- One of two folding blades of a drone's rotor that turns anticlockwise, seen from above.
- Datum: the blade's pivot, at mid-thickness of its root. The rotor's axis is 7.75 mm away.
- Pivot: a 4.2 mm bush, with 3.2 mm of height for the root between two washers of 9 mm.
- A post 4.8 mm across stands on the rotor's axis. The blade must swing at least 90° each way past it.
- The motor's top, 30.5 mm across, lies 4.6 mm below the datum.
- The next rotor's axis is 260 mm away, and its blades are as long.
- Each pair must lift 4.7 N at 7,000 rpm, with no more than 0.08 N m.
- Drizzle, 0 to 35 °C; 20,000 a year.

A long blade lifts with less power, but two rotors share 260 mm. At 106 mm from pivot to tip the disc is 227.5 mm across, and 32 mm stay free between discs.

At 4.7 N the air passes it at √(4.7 / (2 × 1.2 × 0.041)) = 7 m/s. A pitch of 114 mm advances 13 m/s at 7,000 rpm, so the blade keeps a working angle. The twist fades in over the first 28 mm, since the root must lie flat between its washers. The chord is widest, 24 mm, about 35 mm out, and narrows to the rounded tip.

The root has a 5 mm radius, which clears the post by 0.35 mm, and its sides meet the post only at 107°. A 4.4 mm eye turns on the bush. At full speed the blade pulls 0.003 × 0.05 × 733² = 80 N: over (10 - 4.4) × 3.2 = 18 mm² that is 4.5 MPa.

Unfilled nylon is tough and flows well into the 0.4 mm trailing edge.

The part in build123d (millimetres):

```python
"""Blade CCW."""

import math
from functools import cache
from build123d import *

PIVOT_X = 7.75
BUSH_D = 4.2
ROOT_R, ROOT_L, BLADE_L, TIP_R, TIP_Y = 5, 7, 106, 5.2, 0.5
ROOT_T, PROP_PITCH, CAMBER, TWIST_RUN = 3.2, 114, 0.03, 28
BLADE_FROM, BLADE_STEP = 5, 6
BLADE_ROWS = [  # leading edge, trailing edge, greatest thickness, thickness at the parting of the round nose and at the trailing edge
    (4.8, -4.8, 2.8, 2), (6.5, -5.1, 2.7, 0.9), (7.8, -8, 2.5, 0.5), (8.7, -12.5, 2.3, 0.4), (9.5, -14.5, 2.2, 0.4), (10.1, -14.2, 2.1, 0.4),
    (10.5, -13, 2, 0.4), (10.7, -11.4, 1.9, 0.4), (10.8, -10, 1.8, 0.4), (10.6, -8.8, 1.7, 0.4), (10.2, -7.7, 1.7, 0.4), (9.6, -6.9, 1.6, 0.4),
    (8.9, -6.1, 1.5, 0.4), (8.2, -5.5, 1.5, 0.4), (7.4, -5.1, 1.4, 0.4), (6.4, -4.7, 1.4, 0.4), (5.3, -4.3, 1.3, 0.4), (4.1, -3.8, 1.3, 0.4)]
AEROFOIL = [(0, 0, 0), (0.01, 0.05, 0.8), (0.25, 1.4, 1.4), (0.75, 1.2, 1), (1, 0, 0)]  # poles: share of the chord, of the camber and of the thickness


def blade_curve(k, side):
    """At row k, from the leading edge back: the upper face (side 1), the camber line (0) or the lower face (-1)."""
    (lead, trail, thick, edge), x = BLADE_ROWS[k], BLADE_FROM + k * BLADE_STEP
    t = min(k * BLADE_STEP / TWIST_RUN, 1)
    twist, chord = t * t * (3 - 2 * t), lead - trail
    slope = math.tan(twist * math.atan(PROP_PITCH / (2 * math.pi * (x + PIVOT_X))))
    poles = [(lead - back * chord, arch * CAMBER * chord * twist, edge + full * (thick - edge)) for back, arch, full in AEROFOIL]
    return Edge.make_bezier(*((x, y, y * slope + rise + side * depth / 2) for y, rise, depth in poles))


def blade_section(k):
    upper, lower = blade_curve(k, 1), blade_curve(k, -1)
    return Face(Wire([upper, Edge.make_line(upper @ 1, lower @ 1), lower, Edge.make_line(lower @ 0, upper @ 0)]))


@cache
def make_blade_ccw():
    with BuildPart() as blade:
        loft([blade_section(k) for k in range(len(BLADE_ROWS))])
        with BuildSketch():
            with Locations((BLADE_L - TIP_R + 1, TIP_Y)):
                Rectangle(2 * TIP_R, 4 * TIP_R, align=(Align.MIN, Align.CENTER))
            with Locations((BLADE_L - TIP_R, TIP_Y)):
                Circle(TIP_R, mode=Mode.SUBTRACT)
        extrude(amount=5, both=True, mode=Mode.SUBTRACT)
        with BuildSketch():
            Circle(ROOT_R)
            Rectangle(ROOT_L, 2 * ROOT_R, align=(Align.MIN, Align.CENTER))
            Circle(BUSH_D / 2 + 0.1, mode=Mode.SUBTRACT)
        extrude(amount=ROOT_T / 2, both=True)
    return blade.part


result = make_blade_ccw()
```
